A delivery robot's parcel locker has four lengthwise members, two under its floor and two under its ceiling, which also form the upper and lower edges of the door openings; that makes 600 a year. Each spans the 798.4 mm between two corner posts that are 31.75 mm deep across the robot, and door seals press on its outer face. Under a floor the load is 500 N spread along the length, three times that over a kerb, and the sag at rest should stay near 1 mm so that the doors keep their gaps; the whole locker has to be light.

Sag decides the section. I take square 6063-T6 tube, 31.75 mm with a 3 mm wall: as wide as the posts are deep, so sheets and seals meet flush faces. Its second moment is about 46,000 mm⁴, and 500 N spread over 798 mm, on simple supports, bends it by 1.05 mm. The welded ends hold it somewhat stiffer.

Stress is modest. The moment is 500 × 798/8 = 50 N m, or 17 MPa, and about 50 MPa over a kerb. That is below the 65 MPa or so that this alloy still yields at beside a weld, where heat softens it.

Steel tube of the same outside and wall would weigh nearly three times as much for stiffness the doors do not need. The rail is simply sawn square to 798.4 mm, with a vent as its only hole: nothing screws into it, and the outer face stays clean for the seals. The posts close both its ends, and air heated in a shut tube blows through the last of the weld, and through any pinhole when the powder coat is baked. So each rail has a 5 mm hole in its inner face, 40 mm from one end and at mid-height, where no seal presses and the bending stress is almost nil. In the underside it would be covered on the upper two, which go in turned over, with that face against the ceiling.

The part in CadQuery (millimetres):

```python
"""Long rail."""

import cadquery as cq

LOCKER_FRONT = -485
LOCKER_REAR = 415
TUBE = 31.75
TUBE_WALL = 3
LOCKER_L = LOCKER_REAR - LOCKER_FRONT
POST_W = 50.8  # a corner post, along the robot
VENT_D, VENT_IN = 5, 40  # the vent's diameter, and its distance from the rail's end


def make_long_rail():
    length = LOCKER_L - 2 * POST_W
    bore_w = TUBE - 2 * TUBE_WALL
    rail = cq.Workplane("XY").box(TUBE, length, TUBE).edges("|Y").fillet(TUBE_WALL + 0.5)
    bore = cq.Workplane("XY").box(bore_w, length, bore_w).edges("|Y").fillet(0.5)
    # vent, through the inner face only
    vent = (
        cq.Workplane("YZ", origin=(-TUBE / 2, length / 2 - VENT_IN, 0))
        .circle(VENT_D / 2)
        .extrude(1.5 * TUBE_WALL, both=True)
    )
    return rail.cut(bore).cut(vent)


result = make_long_rail()
```
